- First gear of a small toy drive: it sits on the motor's shaft and turns a 32-tooth wheel at a quarter of the speed.
- Datum: the motor's front face, measured along the shaft.
- Shaft: 2.0 mm across, smooth, 9 mm long. The motor's boss reaches 1.6 mm.
- Wheel: module 0.5, pressure angle 20 degrees, profile shift −0.3, 10.02 mm from the shaft, between 3.3 and 5.7 mm.
- A fixed cover begins at 6.0 mm. Its collar stands round the pinion down to the motor's face, at least 6.17 mm across inside and open toward the wheel.
- Duty: 8,000 rpm at 0.5 mN m; about 2.7 mN m at stall.
- Greased, indoors; low noise wanted.
- 100,000 a year.

A quarter of the speed from 32 teeth means 8 teeth. With so few, a standard tooth would be deeply undercut. A profile shift of +0.3 thickens its foot and balances the wheel's −0.3, so the centre distance stays standard.

Stall puts only 2.7/2 = 1.35 N on a tooth. Moulded acetal bears that, runs quietly in grease and needs no cutting.

The pinion must hold on a smooth shaft. Its bore is 1.96 mm, 0.04 under the shaft, which strains the plastic by 2 %. Between bore and tooth root 0.57 mm remains. A 0.15 mm chamfer starts the press.

It runs from 2.1 to 5.8 mm. That covers the wheel's whole face, clears the motor's boss by 0.5 mm and the cover by 0.2, and gives the press fit 3.55 mm of length beyond the chamfer. Over its tips it measures 5.25 mm, which clears the cover's collar by 0.46 mm.

The model, in CadQuery:

```python
"""Pinion. Its axis is z, which points away from the motor; the motor's front face lies at z = 9.5."""

import math
import cadquery as cq

LEAD_IN = 0.3
MODULE = 0.5
SHIFT = 0.3
BACKLASH = 0.04
PRESSURE_ANGLE = 20
PINION_ADDENDUM, WHEEL_ADDENDUM, DEDENDUM = 0.95, 1.1, 1.2  # contact ratio 1.1 or more when the bores' play parts the gears
STAGES = [(8, 32), (10, 30), (10, 27), (10, 27)]  # pinion and wheel, from the motor on
PINION_FACES = (11.6, 15.3)
PINION_PRESS = 0.04  # 2 % strain, within what acetal bears
MOTOR_SHAFT = 2


def polar(radius, angle, about=(0, 0)):
    return about[0] + radius * math.cos(math.radians(angle)), about[1] + radius * math.sin(math.radians(angle))


def slope(angle):
    return math.tan(math.radians(angle))


def toothed(teeth, shift, z):
    """An involute spur gear's outline at height z, a tooth on +x."""
    pitch = MODULE * teeth / 2
    base, root, tip = pitch * math.cos(math.radians(PRESSURE_ANGLE)), pitch + MODULE * (shift - DEDENDUM), pitch + MODULE * (shift + (PINION_ADDENDUM if shift > 0 else WHEEL_ADDENDUM))

    def half(radius):
        """Half the angle that a tooth fills at that radius."""
        involute = lambda r: math.tan(a := math.acos(min(base / r, 1))) - a
        thick = MODULE * (math.pi / 2 + 2 * shift * slope(PRESSURE_ANGLE)) - BACKLASH
        return math.degrees(thick / (2 * pitch) + involute(pitch) - involute(radius))

    middle = 0.55 * max(base, root) + 0.45 * tip
    outline = cq.Workplane("XY", origin=(0, 0, z)).moveTo(*polar(root, half(root) - 360 / teeth))
    for k in range(teeth):
        turn = 360 * k / teeth
        outline = (
            outline.lineTo(*polar(root, turn - half(root)))
            .threePointArc(polar(middle, turn - half(middle)), polar(tip, turn - half(tip)))
            .lineTo(*polar(tip, turn + half(tip)))
            .threePointArc(polar(middle, turn + half(middle)), polar(root, turn + half(root)))
        )
    return outline.close()


bore = MOTOR_SHAFT - PINION_PRESS

result = (
    toothed(STAGES[0][0], SHIFT, PINION_FACES[0])
    .extrude(PINION_FACES[1] - PINION_FACES[0])
    .faces("<Z")
    .workplane(origin=(0, 0, PINION_FACES[0]))
    .cskHole(bore, bore + LEAD_IN, 90)
)
```
